The foam right wing of a small drone is open underneath, up to the chord plane, until this piece closes it. The opening's corners, in mm outboard and forward of the aircraft's datum, are (146, 167), (470, 37), (742, -89), (742, -146), (223, -38) and (146, -38). The wing's underside lies about 15 mm below the chord plane at the root and 8.5 mm at the tip. Half buried in the joint are a 12 mm sleeve at y = 45 to x = 390, a 6 mm spar from (240, 15) to the tip at y = -131, and two plywood ribs at x = 246 and 372. An 8 mm sleeve at y = -22 lies 1.5 mm lower, to x = 268. The ribs are 3 and 4 mm thick and reach 9 and 8 mm below the chord plane. Also half buried are a lock pin at y = 105, with a 12 mm head at the root and a 5 mm tail to x = 173.5; the servo lead at y = 27, between two plugs of 12 × 10 × 5 mm, one at the root and one in the servo frame's inboard wall; and, on the spar's last 20 mm before the tip, the 8.8 mm socket of the knee that holds the fin. A servo frame, 62 × 68 mm, is centred at (432, 5) and turned 12°. The wing carries 40 N of lift; 300 covers are needed yearly.

The piece completes the wing's section and clamps the tubes between two bonded faces. I mould it in EPO foam, like the wing round it, so both flex alike.

Its upper face is flat on the chord plane and holds the lower halves of the grooves. The 8 mm sleeve lies 1.5 mm deeper, so its groove has straight walls up to the face and the sleeve drops in. All grooves and hollows open upward, and the mould pulls straight.

Hollows reach down to a 5 mm skin. They match the solid and hollow zones needed round the ribs: between these the foam stays solid from spar to main sleeve.

The front and back edges are set in 0.15 mm from the opening, which leaves room for glue. The servo frame's window goes right through and widens outward by 1.5°. It leaves only a narrow strip of foam ahead of the frame, which is a weak place.

The part in build123d (millimetres):

```python
"""Right wing cover."""

import math
from functools import cache
from build123d import *

SPAN = 1500
CHORD_Z = 130  # chord plane, and the parting of the wing moulds
SEAM_X = 145  # where a panel meets the body
RIB_T = 1.5
FIN_T = 8
PANEL_X = SEAM_X + RIB_T
TIP_X = SPAN / 2 - FIN_T
ROOT_LE, ROOT_TE = 190, -104
TIP_LE, TIP_TE = -66, -231
UP, DOWN = 0.046, 0.049  # section above and below the chord plane, of the chord
CREST = 0.3  # thickest place, of the chord
TE_LAND = 3  # thinnest edge that foam beads fill
STRIP_DEEP = 2.2
DRAFT = 1.5
LE_SWEEP = math.degrees(math.atan((ROOT_LE - TIP_LE) / (TIP_X - SEAM_X)))
TE_SWEEP = math.degrees(math.atan((ROOT_TE - TIP_TE) / (TIP_X - SEAM_X)))
KNEE_SOCKET = (8.8, 20)
MAIN_Y, MAIN_D, MAIN_END = 45, 10, 390
REAR_Y, REAR_D, REAR_END, REAR_DROP = -22, 6, 268, 1.5  # it lies under the chord plane, so that no panel goes on upside down
TUBE_WALL = 1
SPAR_D, SPAR_FROM, SPAR_TO = 6, (240, 15), (TIP_X + 3, -132)
TIES = {"inner": (246, 3, ((-28, -7.3), (53, -9), (53, 9), (-28, 4.3))), "outer": (372, 4, ((-32, -6), (53, -8), (53, 8), (-32, 6)))}  # x, thickness, corners about the chord plane
LEAD_D = 4.6  # the servo lead's way
COVER_PLAN = ((140, 170), (470, 37), (750, -93), (750, -148), (223, -38), (140, -38))  # the underside is a moulding of its own, bonded over sleeves, ribs, spar and lead
WING_WALL = 5
WING_CELLS = (((162, 56), (364, 56), (364, 65), (283, 99), (162, 99)), ((162, 111), (255, 111), (162, 151)), ((162, -13), (236, -13), (236, 34), (162, 34)),
              ((280, -41), (364, -58), (364, -31), (280, -6)), ((380, -62), (600, -108), (600, -99), (380, -35)), ((468, -42), (716, -115), (716, -87), (479, 15)))
PLUG_Y = 27
PLUG = (12, 10, 5)
LOCK_Y = 105
PIN_D = 8
PIN_GROOVE = 5
PIN_TAIL = 25
ELEVON_CHORD = 55
HORN_X = 433
SERVO_SUNK = 3.3
SERVO = (28.5, 13, 26)
SERVO_BAY = (62, 68)
SERVO_BAY_AT = (111, 25)
SERVO_PLUG = (124, 53)  # where the servo's own lead is plugged in, under its cover


def tan(degrees):
    return math.tan(math.radians(degrees))


def cos(degrees):
    return math.cos(math.radians(degrees))


def sin(degrees):
    return math.sin(math.radians(degrees))


def edges_at(x):
    """A panel's leading and trailing edge."""
    return ROOT_LE - (x - SEAM_X) * tan(LE_SWEEP), ROOT_TE - (x - SEAM_X) * tan(TE_SWEEP)


def swell(y, side, front, back, nose, run, blunt, depth):
    """A section's height over (side 1) or under (-1) its middle line: a round nose, and a run-out with a little reflex."""
    a, b = max(1 - (front - y) / (nose * (1 - 0.12 * side)), 0), max(1 - (y - back) / run, 0)
    full = math.sqrt(max(1 - a * a, 0)) * max(1 - b ** (2.6 - 1.1 * blunt - 0.1 * side), 0) ** blunt
    return depth * full + side * TE_LAND / 2 * (front - y) / (front - back)


def wing_z(x, y, side):
    front, back = edges_at(x)
    chord = front - back
    return CHORD_Z + swell(y, side, front, back, CREST * chord, (1 - CREST) * chord, 1, chord * (UP if side > 0 else -DOWN))


def section_points(x, front, back, height, count=24):
    """From the trailing edge along the underside, round the nose and back over the top."""
    turn = 170 / count
    ys = [(k, front + (back - front) * (1 - cos(k * turn)) / (1 - cos(170))) for k in range(-count, count + 1)]
    return [Vector(x, y, height(x, y, 1 if k > 0 else -1)) for k, y in ys]


def section(points):
    return Wire([Edge.make_spline(points, parameters=list(range(len(points)))), Edge.make_line(points[-1], points[0])])


def at(origin, z_dir=(0, 0, 1), x_dir=None):
    return Location(Plane(origin=origin, x_dir=x_dir, z_dir=z_dir))


HINGE = at((HORN_X, edges_at(HORN_X)[1] + ELEVON_CHORD / cos(TE_SWEEP), CHORD_Z), x_dir=(sin(TE_SWEEP), cos(TE_SWEEP), 0))
SERVO_PLUG_PLACE = HINGE * at(SERVO_PLUG, x_dir=(0, 1, 0))
SPAR_WAY = (Vector(SPAR_TO) - Vector(SPAR_FROM)).normalized()
SPAR_L = round(math.dist(SPAR_FROM, SPAR_TO))
REAR_Z = CHORD_Z - REAR_DROP


def on_spar(x):
    return Vector(*SPAR_FROM, CHORD_Z) + SPAR_WAY * (x - SPAR_FROM[0]) / SPAR_WAY.X


def on_side(x):
    """A flat piece drawn in (y, z), from x outward."""
    return at((x, 0, 0), (1, 0, 0), (0, 1, 0))


KNEE_MOUTH = on_spar(TIP_X) - SPAR_WAY * KNEE_SOCKET[1]


def block(x0, x1, y0, y1, z0, z1):
    return Solid.make_box(x1 - x0, y1 - y0, z1 - z0, Plane((x0, y0, z0)))


def rod(d, start, way, length):
    way = Vector(way)
    return Solid.make_cylinder(d / 2, length, Plane(origin=start, x_dir=(0, 0, 1) if abs(way.Z) < 0.01 else None, z_dir=way))


def trough(d, place, length, rise=10, lean=0):
    """A round-bottomed groove along the place's z, open toward its x; its walls may lean outward."""
    x, y = -d / 2 * sin(lean), d / 2 * cos(lean)
    mouth = y + (rise - x) * tan(lean)
    with BuildPart() as groove:
        with BuildSketch(Plane(place)):
            Circle(d / 2)
            Polygon((x, -y), (rise, -mouth), (rise, mouth), (x, y), align=None)
        extrude(amount=length)
    return groove.part


def well(x0, x1, y0, y1, floor, mouth, r=3, draft=DRAFT):
    """A pocket with round corners, which opens from its floor toward its mouth by the draft."""
    with BuildPart() as pocket:
        for z, more in ((floor, 0), (mouth, abs(mouth - floor) * tan(draft))):
            with BuildSketch(Plane.XY.offset(z)):
                with Locations(((x0 + x1) / 2, (y0 + y1) / 2)):
                    RectangleRounded(abs(x1 - x0) + 2 * more, y1 - y0 + 2 * more, r + more)
        loft(ruled=True)
    return pocket.part


def prism(corners, z0, z1, grow=0, r=0, taper=0):
    with BuildPart() as bar:
        with BuildSketch(Plane.XY.offset(z0)) as plan:
            Polygon(*corners, align=None)
            if r:
                fillet(plan.vertices(), r)
            if grow:
                offset(amount=grow)
        extrude(amount=abs(z1 - z0), dir=(0, 0, math.copysign(1, z1 - z0)), taper=taper)
    return bar.part


def raised(skin, by, *plans):
    """The skin, lifted, over these plans."""
    return [skin.moved(Pos(0, 0, by)) & plan for plan in plans]


@cache
def wing_skin():
    """A panel, with a flat on its leading edge for the wear strip."""
    form = Solid.make_loft([section(section_points(x, *edges_at(x), wing_z)) for x in (PANEL_X, TIP_X)], ruled=True)
    return form.cut(strip_place() * block(0, 20, -20, 20, -50, 750))


def strip_place():
    """On the flat of the right leading edge: x forward, z along the edge."""
    return at((PANEL_X, edges_at(PANEL_X)[0] - STRIP_DEEP / cos(LE_SWEEP), CHORD_Z), (cos(LE_SWEEP), -sin(LE_SWEEP), 0), (sin(LE_SWEEP), cos(LE_SWEEP), 0))


def sleeve_d(joiner):
    return joiner + 2 * TUBE_WALL


def tie_place(name, side=1):
    x, thick, _ = TIES[name]
    return Pos(0, 0, CHORD_Z) * on_side(side * x - thick / 2)


def tie_blank(name, play=0):
    _, thick, corners = TIES[name]
    return prism(corners, -play, thick + play, play, 5)


def root_grooves(side):
    """Half in a panel (1) and half in its cover (-1): sleeves, ribs, spar, knee, servo lead, both its plugs, and the lock pin's head and tail."""
    start, way = PANEL_X - 3, (1, 0, 0)
    return [rod(sleeve_d(MAIN_D) + 0.1, (start, MAIN_Y, CHORD_Z), way, MAIN_END - start), trough(sleeve_d(REAR_D) + 0.1, at((start, REAR_Y, REAR_Z), way, (0, 0, -side)), REAR_END - start, 5),
            rod(LEAD_D, (start, PLUG_Y, CHORD_Z), way, SERVO_PLUG_PLACE.position.X - start), rod(PIN_D + 4.4, (start, LOCK_Y, CHORD_Z), way, 5.2),
            rod(PIN_GROOVE + 0.1, (start, LOCK_Y, CHORD_Z), way, PIN_TAIL + 5.5), SERVO_PLUG_PLACE * block(-1, PLUG[0] + 0.1, -PLUG[1] / 2 - 0.1, PLUG[1] / 2 + 0.1, -PLUG[2] / 2 - 0.1, PLUG[2] / 2 + 0.1),
            rod(SPAR_D + 0.1, on_spar(SPAR_FROM[0] - 0.5), SPAR_WAY, SPAR_L), rod(KNEE_SOCKET[0] + 0.2, KNEE_MOUTH - SPAR_WAY / 2, SPAR_WAY, KNEE_SOCKET[1] + 6),
            *(tie_place(name) * tie_blank(name, 0.1) for name in TIES),
            block(start, SEAM_X + PLUG[0] + 0.1, PLUG_Y - PLUG[1] / 2 - 0.1, PLUG_Y + PLUG[1] / 2 + 0.1, CHORD_Z - PLUG[2] / 2 - 0.1, CHORD_Z + PLUG[2] / 2 + 0.1)]


def servo_pocket():
    (x, y), (long, wide) = SERVO_BAY_AT, SERVO_BAY
    return [HINGE * well(x - long / 2 - 0.2, x + long / 2 + 0.2, y - wide / 2 - 0.2, y + wide / 2 + 0.2, 0, -16),
            HINGE * well(x - long / 2 + 6, x + long / 2 - 6, y - wide / 2 + 3, y + wide / 2 - 3, SERVO[1] / 2 - SERVO_SUNK + 0.8, -6)]


@cache
def wing_cuts(side):
    """What is sunk into a panel (1) or its cover (-1) from the face where they are bonded."""
    cells = raised(wing_skin(), -side * WING_WALL, *(prism(cell, CHORD_Z - side / 2, CHORD_Z + 12 * side, r=3, taper=DRAFT) for cell in WING_CELLS))
    return [*root_grooves(side), *cells]


def cover_seat(grow=0):
    return prism(COVER_PLAN, 105, CHORD_Z, grow, 4)


@cache
def wing_cover_form():
    return wing_skin() & cover_seat(-0.15)


def carved(form, *cuts):
    with BuildPart() as piece:
        add(form)
        for cut in cuts:
            add(cut, mode=Mode.SUBTRACT, clean=False)
    return piece.part


@cache
def make_right_wing_cover():
    return carved(wing_cover_form(), *servo_pocket(), *wing_cuts(-1))


result = make_right_wing_cover()
```
